- Job: ties the two uprights of a hand-pulled strap-thinning machine to a bench.
- Datum: middle of the top face; x across, y toward the user's grip.
- Each upright stands on a 28 (y) × 6 (x) mm foot centred at x ±51.7, y −25. Each foot has two M4 threads, 8 mm either side of its centre along y.
- Bench: flat, with four 4 mm screws driven from above. The parts overhead reach out to x ±64.5, or ±65.7 from y −37 to −28.
- Loads: 150 N toward −y, 51 mm above the datum; 100 N down at y +70, or 150 N up at y +67.
- Room: 170 × 140 mm. Mass: 450 g at most.
- Damp, tannin-rich leather lies about.
- 3,000 a year; no dies.

The underside must lie flat on the bench, yet the uprights can only be screwed on from below. That calls for countersunk screws and sets the thickness: an M4 countersink 9 mm wide goes 2.25 mm deep, so 2 mm plate is too thin. 3 mm leaves a 0.75 mm land under the cone.

I use 304, because tannin blackens plain steel. The plate is laser cut, with the countersinks made afterwards in a jig. At 150 × 100 mm it weighs 0.35 kg, inside the limit.

The four bench holes are 4.5 mm, at x ±68 and y ±40. That puts their axes at least 3.5 mm clear of the parts overhead, so a 6 mm driver shank passes straight down. Lifting loads them most: it tips the plate about its front edge, and the rear screws hold it with 150 × 117 / 90 = 195 N between them.

The model, in FreeCAD:

```python
"""Base. The origin is the middle of the underside, 3 mm below the brief's datum; x, y and up are the same."""

import FreeCAD as App
import Part
from FreeCAD import Vector

M4_CLEAR = 4.5
M4_SINK = 9
BASE_L, BASE_W, BASE_T, BASE_R = 150, 100, 3, 6
MOUNT_X, MOUNT_Y = 68, 40  # clearance holes for M4 bench screws
UPRIGHT_X, UPRIGHT_Y = 51.7, -25  # middle of each upright's foot, at plus and minus x
FOOT_PITCH = 16  # two screws from below into each upright

base = Part.makeBox(BASE_L, BASE_W, BASE_T, Vector(-BASE_L / 2, -BASE_W / 2, 0))
corners = [e for e in base.Edges if abs(e.tangentAt(e.FirstParameter).z) > 0.9]
base = base.makeFillet(BASE_R, corners)

for sx in (-1, 1):
    for sy in (-1, 1):
        mount = Vector(sx * MOUNT_X, sy * MOUNT_Y, 0)
        base = base.cut(Part.makeCylinder(M4_CLEAR / 2, BASE_T, mount))

        # 90 degree countersink, open at the underside
        foot = Vector(sx * UPRIGHT_X, UPRIGHT_Y + sy * FOOT_PITCH / 2, 0)
        base = base.cut(Part.makeCylinder(M4_CLEAR / 2, BASE_T, foot))
        base = base.cut(Part.makeCone(M4_SINK / 2, M4_CLEAR / 2, (M4_SINK - M4_CLEAR) / 2, foot))

result = base
Part.show(result)
```
